A robot's power and bus cables, 4 and 3 mm thick, pass through the hollow reducer of its base joint. The reducer's input shaft spins round them at up to 2,020 rpm. Design the lining that keeps them apart, for 50 robots a year.

The datum is the end face of the reducer's slow output boss, 50 mm across; heights are positive away from the reducer.

- Fast shaft: 21 bore, 30 outside, its end flush with the datum.
- Fast pulley on the shaft's other end: an 18 mm hole from −51.5 to −55.5; the pulley ends at −62.
- Hub on the boss, turning with it: a 50 mm bore whose roof lies at +1.6 to +3.6, with a 17 mm hole.

The lining turns with the slow side. The cables twist inside it through ±170°. An XT30 plug, about 12 mm across its corners, must pass.

The cables rub as they twist, and the shaft beside them is fast, so the sleeve is acetal: slippery, and easily turned from bar in this number.

The tube is 17 mm outside and 14 inside. That passes the plug, leaves 2 mm to the spinning shaft and 0.5 mm to the pulley's hole, the tightest place. It ends 0.2 mm beyond the pulley, so the cables pass the whole pulley inside the sleeve. Both mouths are chamfered inside by 0.4 mm.

A flange 49.88 mm across and 1.5 thick lies on the boss under the hub's roof with 0.1 mm of play, so it needs no screws. Because the fast shaft ends flush with the boss, the flange is relieved by 0.5 mm within a diameter of 38 and rests only on the slow ring outside it.

Above the flange, a 16.7 mm neck lines the hub's hole and stands 0.4 mm out of it.

The model, in build123d:

```python
"""Cable sleeve 20. Z = 0 is the reducer's input face; the end face of its boss, the brief's datum, lies at Z = 46.5."""

from types import SimpleNamespace as Sizes
from build123d import *

SLIP = 0.12
GEAR20 = Sizes(size=20, flange=(95, 10.5), case=(90, 25), out=(75, 39.5), boss=(50, 46.5), neck=(50, 0), shaft=(30, 5), bore=21, cam=49, circle=25.5,
               screw=3, bolts=(84, 12), bolt=35, taps=(62, 16, 16), holes=(13.5, 5), link_bolt=22, dome=55, sleeve=17, relief=38, way=14, teeth=42, belt=(9, 10.5), grams=1380)
SLEEVE_FLANGE, SLEEVE_LEAD, SLEEVE_PROUD, DOME_WALL = 1.5, 0.4, 0.2, 2
SLEEVE_RELIEF = 0.5  # over the end of the fast shaft, which is flush with the reducer's boss


def pulley_span(gear):
    """From the reducer's input face outward: the pulley's back, the start and the end of its teeth."""
    width, middle = gear.belt
    return gear.neck[1] + (0.5 if gear.neck[1] else 1), middle - width / 2 - 0.5, middle + width / 2 + 0.5


def section(*points):
    """Half the section of a round piece, from (diameter, height) corners."""
    with BuildSketch(Plane.XZ) as s:
        Polygon(*((d / 2, z) for d, z in points), align=None)
    return s.sketch


gear = GEAR20

end, seat, inside = -pulley_span(gear)[2] - SLEEVE_PROUD, gear.boss[1], gear.way
top, flange, neck = seat + SLEEVE_FLANGE, gear.boss[0] - SLIP, gear.sleeve - 0.3
mouth, flare, relief = top + DOME_WALL + 0.5, inside + 2 * SLEEVE_LEAD, seat + SLEEVE_RELIEF
with BuildPart() as sleeve:
    revolve(section((flare, end), (gear.sleeve, end), (gear.sleeve, relief), (gear.relief, relief), (gear.relief, seat), (flange, seat), (flange, top), (neck, top), (neck, mouth),
                    (flare, mouth), (inside, mouth - SLEEVE_LEAD), (inside, end + SLEEVE_LEAD)))

result = sleeve.part
```
